A small servo moves each control surface of a model aeroplane through a rod. One rod should serve all four surfaces.

- Servo end: a nylon arm 1.5 mm thick with a 1.3 mm hole, 11 mm from the servo's shaft. The rod must turn freely in it and not fall out.
- Surface end: a clamp with a 1.3 mm cross hole and a 4.5 mm round body, its centre 54.3 to 55 mm from the arm's hole, depending on the surface. The rod slides through and is clamped at neutral.
- The clamp's hole lies 2.9 mm to one side of the arm's mid-plane.
- Force: 16 N push or pull when the servo stalls (0.18 N m at 11 mm).
- Outdoors, damp grass.
- 12,000 a year.

Both holes point to 1.2 mm wire. I use stainless spring steel, which needs no plating in damp grass and keeps its shape when the servo stalls.

In compression a pinned length of 55 mm buckles at about π² x 190,000 x 0.102 / 55² = 63 N, four times the stall force. The 2.9 mm offset bends the wire by 16 x 2.9 = 46 N mm, some 270 MPa, which is well within spring temper.

A Z-bend holds the servo end without any extra piece. The cross leg passes through the arm, and its centre lines are 5.8 mm apart, so the main run lies 2.9 mm to one side as the clamp asks. A tail of 5 mm keeps it from slipping out. Both bends have a 1.8 mm radius, one and a half times the wire. To pass through the arm such a bend needs 2.4 - √(1.2² - 0.75²) = 1.46 mm, so the 1.3 mm hole must stretch by 0.16 mm as the wire is worked through, which nylon allows.

The main run ends 61 mm from the cross leg. At the furthest clamp it still shows more than 3 mm beyond the body, enough to set neutral on any of the four surfaces.

CAD program (CadQuery, mm):

```python
"""Pushrod. The Z-bend's cross leg lies along z, in the servo arm's hole."""

import cadquery as cq

WIRE_D, WIRE_R, Z_STEP, Z_TAIL, ROD_L = 1.2, 1.8, 2.9, 5, 61

path = (
    cq.Workplane("XZ")
    .moveTo(-Z_TAIL, -Z_STEP)
    .lineTo(-WIRE_R, -Z_STEP)
    .tangentArcPoint((0, -Z_STEP + WIRE_R), relative=False)
    .lineTo(0, Z_STEP - WIRE_R)
    .tangentArcPoint((WIRE_R, Z_STEP), relative=False)
    .lineTo(ROD_L, Z_STEP)
    .wire()
)

rod = cq.Workplane("YZ", origin=(-Z_TAIL, 0, -Z_STEP)).circle(WIRE_D / 2).sweep(path)

result = rod
```
